This part carries a small SCARA robot and houses its shoulder motor and wiring. Datum: table surface and shoulder axis; x points to the rear.

- Table: four M8 screws, 106 mm square, at x = −27 and 79; two 6 mm dowels at x = −14 and 92, y = −53; M4 earth screw at the foot's rear corner, x = 100.5, y = −56.
- Shoulder gear: seat at 123 mm height, 56 mm spigot, sixteen M3 screws from below on a 62 mm circle, 3 mm dowel at x = 35.
- Motor: hangs with its flange 15 mm below the gear seat; 60 mm square, 50 mm spigot, four M4 on 70 mm, 88 mm long.
- Home switch: M5 x 0.5, upright at x = 53.5.
- Hose plate: 50 mm wide, 8 mm thick, flush with the top from x = 66 to the rear; its sockets need a 27.5 x 30 mm passage.
- Rear: removable 71 x 100 mm connector panel.
- Bottom: removable 86.5 x 86 mm sheet cover under the motor, four M3 screws.
- Arm stop: a 10 mm bolt head circling at 76.3 mm radius, 119 to 125 mm high, must be met at ±142° from straight ahead (−x).
- Loads: 73 N m about the axis, up to about 100 N m tilting.
- Dry hall; 1,200 a year.

The gear needs a stiff, level seat above a hollow that is open below for the motor and behind for the wiring. That is a cored casting. Cast iron is stiff, and at 1,200 a year a sand pattern pays. One core makes the whole room, and the seats are milled afterwards.

The side walls are 7.5 mm beside the motor, and 15 mm of iron stays between motor and gear. The gear's screws are countersunk from below, with their heads sunk into the motor's seat, so its flange lies flat.

The flanks are 84 mm apart. A 10 mm head at 76.3 mm radius then touches at 76.3 x sin 142° = 47 mm, which is 42 + 5, so the casting itself is the stop.

The foot is 148 x 126 mm and 9.5 mm thick, spot-faced for M8 washers. The bolts stand 75 mm from their common centre, so 73 N m puts 73 / (4 x 0.075) = 243 N on each.

CAD program (build123d, mm):

```python
"""Base."""

import math
from types import SimpleNamespace as Sizes
from build123d import *

def polar(r, angle, about=(0, 0)):
    return about[0] + r * math.cos(math.radians(angle)), about[1] + r * math.sin(math.radians(angle))


def circle_of(pcd, count, start=0):
    return [polar(pcd / 2, start + 360 * k / count) for k in range(count)]


LEAD_IN = 0.5
CAST_FILLET = 2.5
CLEAR = {3: 3.4, 4: 4.5, 5: 5.5, 6: 6.6, 8: 9}
PITCH = {3: 0.5, 4: 0.7, 5: 0.8, 6: 1, 8: 1.25}
COUNTERSINK = {3: 6.72, 4: 8.96, 5: 11.2}  # ISO 10642 heads
DRILL_POINT = 140
DOWEL = Sizes(d=3, length=8, out=3.5, tight=2.98, loose=3.1, pilot=2.8, reamed=5, drilled=6.5)  # ISO 2338; this part's hole is reamed to d, and the gear's is loose
GROOVES = {1: (1.5, 0.75), 1.5: (2, 1.15)}
GEAR20 = Sizes(cup=50.2, spline_d=77, spline_h=8, lip=(80, 2.5), spigot=56, spigot_bore=49.6, ring_bore=53, land=68, race=63, outer=84,
               inner_pcd=62, inner_bolts=16, dowel_r=35, outer_pcd=76, outer_bolts=12, brim_bore=66, brim_ring=(68, 1))
GEAR17 = Sizes(cup=42.8, spline_d=66, spline_h=6.5, ring_bore=45, land=58, race=55, outer=74,
               inner_pcd=52, inner_bolts=8, dowel_r=26, outer_pcd=68, outer_bolts=8, brim_bore=58, brim_ring=(60, 1))
BRIM_T = 2.5
GEAR_GAP = 0.5
RING_W = 15
SPIGOT_H = 3.5
for unit in (GEAR20, GEAR17):
    unit.height = unit.spline_h + RING_W + GEAR_GAP + BRIM_T
    unit.inner_holes, unit.inner_dowel = circle_of(unit.inner_pcd, unit.inner_bolts, 180 / unit.inner_bolts), (unit.dowel_r, 0)
    unit.outer_holes, unit.outer_dowel = circle_of(unit.outer_pcd, unit.outer_bolts), polar(unit.outer_pcd / 2, 180 / unit.outer_bolts)
MOTOR200 = Sizes(side=60, corner=76, length=68, tail=20, spigot=50, shaft=14, collar=17, collar_h=12, shaft_h=30, drum=32, key=5, key_l=12, key_at=22, end_screw=5, washer=20, wall=3,
                 holes=circle_of(70, 4, 45), sockets=[(8, -46), (8, -60)])
MOTOR_CORD = 1.5  # an O-ring round each spigot lies in a rebate of the seat
REBATE_W, REBATE_H = GROOVES[MOTOR_CORD]
BASE_FRONT, BASE_REAR, BASE_HALF = -41, 106, 42
BASE_TOP, BASE_NOSE_R, BASE_EDGE = 123, 36, 0.8
FOOT_FRONT, FOOT_HALF, FOOT_T = -42, 63, 9.5
FOOT_R, FOOT_FILLET, FOOT_SEAT = 8, 3, 8
FOOT_HOLES = [(x, y) for x in (-27, 79) for y in (-53, 53)]  # for M8 bolts, 106 mm square
FOOT_DOWELS, FOOT_DOWEL_D, EARTH_AT = [(-14, -53), (92, -53)], 6, (100.5, -56)
FOOT_SPOT, EARTH_SPOT = 18, 9.5  # DIN 974-1, for an ISO 7089 M8 washer
ROOM_FRONT, ROOM_HALF, ROOM_NOSE_R, ROOM_STEP = -34.5, 34.5, 22.5, (24, 36)
BAY_HALF, BAY_FLOOR_X, BAY_FLOOR, CEILING = 27, 40, 12.5, 106
MOTOR_SEAT, MOTOR_RECESS_HALF, MOTOR_RECESS_R, MOTOR_RECESS_H = 108, 33.9, 22, 6
PANEL_X = 99.5
PANEL_HALF = 36
PANEL_SPAN = (8, 109)
PANEL_R = 4.5
FLOOR_THREAD, PANEL_THREAD, EARTH_SCREW, HOME_THREAD = 7, 9, 4, 5
GLAND_PLATE = Sizes(front=66, half=25, t=8, corner=8, gap=0.15, screws=[(97, s * 19) for s in (-1, 1)])  # it lies flush in the base's top
HARNESS_WINDOW = Sizes(span=(70, 97.5), half=15, corner=7.5)  # under the gland plate; each of the harness's sockets passes it end first
SPLINE_SINK_D, SPLINE_SINK = 6.8, 2.5
PANEL_SCREWS = [(y, z) for y in (-31.5, 31.5) for z in (20, 100)]
FLOOR_SPAN, FLOOR_HALF, FLOOR_DEPTH, FLOOR_R = (-39.5, 48), 43.5, 4, 10
FLOOR_SCREWS = [(x, y) for x in (-5, 40) for y in (-38.5, 38.5)]
SHOULDER_HOME_R = 53.5
UP = (Align.CENTER, Align.CENTER, Align.MIN)


def half_section(*corners):
    """The sketch of a round piece, from its corners as (diameter, z)."""
    with BuildSketch(Plane.XZ) as sketch:
        with BuildLine():
            Polyline(*[(d / 2, z) for d, z in corners], close=True)
        make_face()
    return sketch.sketch


def symmetric(start, *steps):
    """An outline that is symmetric about x, from its +y half: each step is (point, radius), 0 for a straight."""
    with BuildSketch() as sketch:
        with BuildLine():
            for point, radius in steps:
                RadiusArc(start, point, radius) if radius else Line(start, point)
                start = point
            mirror(about=Plane.XZ)
        make_face()
    return sketch.sketch


def level(sketch, z):
    return sketch.moved(Location((0, 0, z)))


def rod(d, z0, z1, at=((0, 0),), mode=Mode.ADD, plane=Plane.XY):
    with Locations(plane), Locations(*[(x, y, min(z0, z1)) for x, y in at]):
        Cylinder(d / 2, abs(z1 - z0), align=UP, mode=mode)


def bore(d, z0, z1, at=((0, 0),), plane=Plane.XY):
    rod(d, z0, z1, at, Mode.SUBTRACT, plane)


def block(size, at, mode=Mode.ADD):
    with Locations(at):
        Box(*size, align=UP, mode=mode)


def seat(d, mouth, floor, at=(0, 0)):
    """A bore with a lead-in chamfer at its mouth."""
    way = math.copysign(LEAD_IN, floor - mouth)
    section = half_section((0, mouth), (d + 2 * LEAD_IN, mouth), (d, mouth + way), (d, floor), (0, floor))
    revolve(section.moved(Location(at)), Axis((*at, 0), (0, 0, 1)), mode=Mode.SUBTRACT)


def drilled_depth(size, depth):
    return depth + 3 * PITCH[size]


def tapped(size, mouth, depth, at, plane=Plane.XY):
    """Blind tapped holes, with the tap drill's run-on; a negative depth goes down."""
    way, core = math.copysign(1, depth), size - PITCH[size]
    end = mouth + way * drilled_depth(size, abs(depth))
    point = way * core / 2 / math.tan(math.radians(DRILL_POINT / 2))
    with BuildPart(mode=Mode.PRIVATE) as hole:
        revolve(half_section((0, mouth), (size, mouth), (size, mouth + depth), (core, mouth + depth), (core, end), (0, end + point)), Axis.Z)
    with Locations(plane), Locations(*at):
        add(hole.part, mode=Mode.SUBTRACT)


def dowel_hole(mouth, way, at, reamer=DOWEL.tight):
    """A blind reamed hole, with the pilot drill's run-on; way is 1 if the metal lies above the mouth."""
    point = DOWEL.pilot / 2 / math.tan(math.radians(DRILL_POINT / 2))
    corners = [(0, 0), (reamer, 0), (reamer, DOWEL.reamed), (DOWEL.pilot, DOWEL.reamed), (DOWEL.pilot, DOWEL.drilled), (0, DOWEL.drilled + point)]
    section = half_section(*[(d, mouth + way * depth) for d, depth in corners])
    revolve(section.moved(Location(at)), Axis((*at, 0), (0, 0, 1)), mode=Mode.SUBTRACT)


def base_plan(front=BASE_FRONT, rear=BASE_REAR):
    return symmetric((front, 0), ((front, BASE_HALF - BASE_NOSE_R), 0), ((front + BASE_NOSE_R, BASE_HALF), BASE_NOSE_R), ((rear, BASE_HALF), 0), ((rear, 0), 0))


def rounded_plan(x0, x1, half, radius, y=0):
    with BuildSketch() as plan:
        with Locations(((x0 + x1) / 2, y)):
            RectangleRounded(x1 - x0, 2 * half, radius)
    return plan.sketch


def foot_plan():
    return rounded_plan(FOOT_FRONT, BASE_REAR, FOOT_HALF, FOOT_R)


def floor_plan(gap=0):
    return rounded_plan(FLOOR_SPAN[0] + gap, FLOOR_SPAN[1] - gap, FLOOR_HALF - gap, FLOOR_R - gap)


def panel_plan(gap=0):
    """The rear panel's recess in y and z."""
    return rounded_plan(gap - PANEL_HALF, PANEL_HALF - gap, (PANEL_SPAN[1] - PANEL_SPAN[0]) / 2 - gap, PANEL_R - gap, sum(PANEL_SPAN) / 2)


def gland_plate_plan(gap=0):
    """The recess for the gland plate, which runs out at the base's rear; with gap, the plate itself."""
    plate = GLAND_PLATE
    with BuildSketch() as plan:
        add(rounded_plan(plate.front + gap, BASE_REAR + 2 * plate.corner, plate.half - gap, plate.corner - gap))
        if gap:
            add(base_plan(), mode=Mode.INTERSECT)
    return plan.sketch


def harness_window_plan():
    return rounded_plan(*HARNESS_WINDOW.span, HARNESS_WINDOW.half, HARNESS_WINDOW.corner)


GLAND_SEAT = BASE_TOP - GLAND_PLATE.t


def base_room(past=1):
    """The cored room: open below for the motor, and behind for the harness."""
    plan = symmetric((ROOM_FRONT, 0), ((ROOM_FRONT, ROOM_HALF - ROOM_NOSE_R), 0), ((ROOM_FRONT + ROOM_NOSE_R, ROOM_HALF), ROOM_NOSE_R),
                     ((ROOM_STEP[0], ROOM_HALF), 0), ((ROOM_STEP[1], BAY_HALF), 0), ((BASE_REAR + past, BAY_HALF), 0), ((BASE_REAR + past, 0), 0))
    with BuildPart() as room:
        extrude(level(plan, -past), CEILING + past, dir=(0, 0, 1))
        fillet(room.edges().filter_by(Axis.Z).filter_by_position(Axis.X, *ROOM_STEP), 8)
        fillet(room.edges().group_by(Axis.Z)[-1].filter_by_position(Axis.X, ROOM_FRONT - 1, BASE_REAR), CAST_FILLET)
        block((2 * (BASE_REAR + past - BAY_FLOOR_X), 2 * FOOT_HALF, BAY_FLOOR + past), (BASE_REAR + past, 0, -past), Mode.SUBTRACT)  # the bay's floor
        fillet(room.edges().filter_by(Axis.X).filter_by_position(Axis.Z, BAY_FLOOR - 1, BAY_FLOOR + 1), CAST_FILLET)
    return room.part


with BuildPart() as base:
    extrude(rounded_plan(FOOT_FRONT - 10, BASE_REAR + 10, FOOT_HALF, FOOT_R), FOOT_T)
    extrude(base_plan(), BASE_TOP, dir=(0, 0, 1))
    fillet(base.faces().filter_by(Plane.XY).sort_by(Axis.Z)[1].inner_wires()[0].edges().filter_by_position(Axis.X, FOOT_FRONT, BASE_REAR - 1), FOOT_FILLET)
    extrude(foot_plan(), BASE_TOP, mode=Mode.INTERSECT)
    chamfer(base.edges().group_by(Axis.Z)[-1], BASE_EDGE)
    add(base_room(), mode=Mode.SUBTRACT)
    # Foot: bolt holes, dowel holes, earth screw, and the recess of the bottom cover
    bore(CLEAR[8], 0, FOOT_T, FOOT_HOLES)
    bore(FOOT_SPOT, FOOT_SEAT, FOOT_T + 1, FOOT_HOLES)
    bore(FOOT_DOWEL_D, 0, FOOT_T, FOOT_DOWELS)
    bore(EARTH_SCREW, 0, FOOT_T, [EARTH_AT])
    bore(EARTH_SPOT, FOOT_SEAT, FOOT_T + 1, [EARTH_AT])
    extrude(floor_plan(), FLOOR_DEPTH, mode=Mode.SUBTRACT)
    tapped(3, FLOOR_DEPTH, FLOOR_THREAD, FLOOR_SCREWS)
    # Top: the gear's seat, the home switch, and the gland plate's recess with the window for the harness
    seat(GEAR20.spigot, BASE_TOP, BASE_TOP - SPIGOT_H)
    dowel_hole(BASE_TOP, -1, GEAR20.inner_dowel, DOWEL.d)  # H7, as a press would crack grey iron; the gear shuts this dowel in
    bore(HOME_THREAD, CEILING, BASE_TOP, [(SHOULDER_HOME_R, 0)])
    extrude(level(gland_plate_plan(), GLAND_SEAT), GLAND_PLATE.t, mode=Mode.SUBTRACT)
    extrude(level(harness_window_plan(), CEILING), GLAND_SEAT - CEILING, mode=Mode.SUBTRACT)
    bore(3, CEILING, GLAND_SEAT, GLAND_PLATE.screws)
    # The motor is screwed up against the ceiling; its wave generator stays in the gear when it comes out
    extrude(level(rounded_plan(-MOTOR_RECESS_HALF, MOTOR_RECESS_HALF, MOTOR_RECESS_HALF, MOTOR_RECESS_R), MOTOR_SEAT), -MOTOR_RECESS_H, mode=Mode.SUBTRACT)
    bore(MOTOR200.spigot, MOTOR_SEAT, BASE_TOP)
    bore(MOTOR200.spigot + 2 * REBATE_W, MOTOR_SEAT, MOTOR_SEAT + REBATE_H)
    bore(4, MOTOR_SEAT, BASE_TOP, MOTOR200.holes)
    # The gear's bolts go in from below, sunk under the motor's flange
    bore(SPLINE_SINK_D, MOTOR_SEAT, MOTOR_SEAT + SPLINE_SINK, GEAR20.inner_holes)
    with Locations(*[Location((x, y, MOTOR_SEAT + SPLINE_SINK), (180, 0, 0)) for x, y in GEAR20.inner_holes]):
        CounterSinkHole(CLEAR[3] / 2, COUNTERSINK[3] / 2, BASE_TOP - MOTOR_SEAT, counter_sink_angle=90)
    # Rear: recess and screws of the panel
    extrude(panel_plan().moved(Plane.YZ.offset(PANEL_X).location), BASE_REAR - PANEL_X, mode=Mode.SUBTRACT)
    tapped(4, PANEL_X, -PANEL_THREAD, PANEL_SCREWS, Plane.YZ)

result = base.part
```
